- Closes the output end of an underwater camera tilt drive, carries its shaft and limits its travel.
- Datum: drive axis; housing mouth z 0, sea toward +z.
- Housing: 80 mm outside, bore 63.95 mm after coating, four M4 threads on radius 36, left bare to bond this part to the drive's zinc anode.
- Motor plate: face at z −9. A 3 mm dowel on radius 24 must lock it to this part.
- Shaft: 10 mm, with a 14 mm collar from z 7 to 9. Two bearings, 26 x 8, and two seals, 19 x 5, are chosen.
- Camera cheek: face at z 26. A 5 mm pin on radius 16.5 reaches to z 20.5; at mid travel it stands 200° round from the dowel.
- Travel: 90° each way, with a firm stop just beyond.
- 30 bar of sea water, 45 bar in test.
- 40 a year.

Bearings, seals and housing spigot must share one axis, so the head is turned from 6061 bar, then drilled and milled. Hard anodising protects it. The seats of bearings, seals and dowel are masked to keep their size, those of the screws so that the screws bond the head to the drive's zinc anode.

The spigot reaches to the motor plate and carries one O-ring groove with a 60 mm root. An 80 x 5 mm flange rests on the housing, so sea pressure presses the joint shut.

Both bearings enter from the dry side into a 26.02 mm seat. A 21 mm relief beyond them clears the shaft's collar. The two seals enter from the wet side into a 19 mm bore 10 mm deep, against a 4 mm web.

The nose is 46 mm across and ends at z 24, 2 mm short of the cheek. A groove 6 mm wide and 4 mm deep in its face takes the pin with 0.5 mm to spare. It stops the pin at about 95° each way.

The model, in CadQuery:

```python
"""Tilt head. Holds the tilt shaft's two bearings behind its two seals; a groove in its nose bounds the tilt.

Here z runs from the housing's rear face toward the sea: the housing's mouth, the brief's z 0, lies at z 162.
"""

import math
import cadquery as cq

CLEAR = {3: 3.4, 4: 4.5, 5: 5.5, 6: 6.6, 8: 9}  # ISO 273, medium
LEAD_IN = 0.5
GLAND_DEPTH = 2
GLAND_WIDTH = 3.4
SPIGOT_PLAY = 0.08
ANODISE = 0.05  # half of the hard coat grows outward, so a diameter changes by its thickness
DRIVE_D = 80
DRIVE_L = 162
DRIVE_BORE = 64
DRIVE_SCREW_R = 36
BEARING_D = 26
BEARING_W = 8
BEARING_RELIEF = 21
BEARING_SEAT = BEARING_D + 0.02  # H7
SHIELD_Z, SHIELD_T = 143, 10
SPIGOT_Z = SHIELD_Z + SHIELD_T
CUP_SPIGOT_D = DRIVE_BORE - ANODISE - SPIGOT_PLAY
DRIVE_SPIGOT_D = CUP_SPIGOT_D - ANODISE  # bare; anodising brings it up to CUP_SPIGOT_D
FLANGE_T = 5
FLANGE_TOP, FRONT_GLAND = DRIVE_L + FLANGE_T, (SPIGOT_Z + DRIVE_L) / 2
DOWEL_D = 3
DOWEL_R = 24
DOWEL_DEPTH = 7
HEAD_NOSE_D, HEAD_END, SEAL_D, SEAL_W = 46, 186, 19, 5
STOP_R = 16.5
STOP_ANGLE = 93
STOP_GROOVE = (6, 4)
HEAD_HOLE = 12
HEAD_WALL_Z = 172
TILT_PORT_RISE = 20  # puts the middle of the stop groove 180 + 20 degrees round from the dowel


def polar(r, angle):
    return (r * math.cos(math.radians(angle)), r * math.sin(math.radians(angle)))


head = (
    cq.Workplane("XY", origin=(0, 0, SPIGOT_Z))
    .circle(DRIVE_SPIGOT_D / 2).extrude(DRIVE_L - SPIGOT_Z)
    .faces(">Z").workplane().circle(DRIVE_D / 2).extrude(FLANGE_T)
    .faces(">Z").workplane().circle(HEAD_NOSE_D / 2).extrude(HEAD_END - FLANGE_TOP)
    .faces(">Z").workplane().cboreHole(HEAD_HOLE, SEAL_D, 2 * SEAL_W)
    .faces("<Z").workplane().cboreHole(BEARING_RELIEF, BEARING_SEAT, 2 * BEARING_W, HEAD_WALL_Z - SPIGOT_Z)
    .faces("<Z or >Z").edges().chamfer(LEAD_IN)
)

# O-ring groove in the spigot
gland = (
    cq.Workplane("XY", origin=(0, 0, FRONT_GLAND - GLAND_WIDTH / 2))
    .circle(DRIVE_BORE / 2 + GLAND_DEPTH)
    .circle(DRIVE_BORE / 2 - GLAND_DEPTH)
    .extrude(GLAND_WIDTH)
)
head = head.cut(gland)

head = (
    head
    .faces(">Z").workplane().polarArray(DRIVE_SCREW_R, 45, 360, 4).hole(CLEAR[4])
    .faces("<Z").workplane().pushPoints([(DOWEL_R, 0)]).hole(DOWEL_D, DOWEL_DEPTH)
)

# for the stop pin
middle = 180 + TILT_PORT_RISE
start, end = middle - STOP_ANGLE, middle + STOP_ANGLE
inner, outer = STOP_R - STOP_GROOVE[0] / 2, STOP_R + STOP_GROOVE[0] / 2
stop_groove = (
    cq.Workplane("XY", origin=(0, 0, HEAD_END))
    .moveTo(*polar(outer, start))
    .threePointArc(polar(outer, middle), polar(outer, end))
    .tangentArcPoint(polar(inner, end), relative=False)
    .threePointArc(polar(inner, middle), polar(inner, start))
    .tangentArcPoint(polar(outer, start), relative=False)
    .close()
    .extrude(-STOP_GROOVE[1])
)

result = head.cut(stop_groove)
```
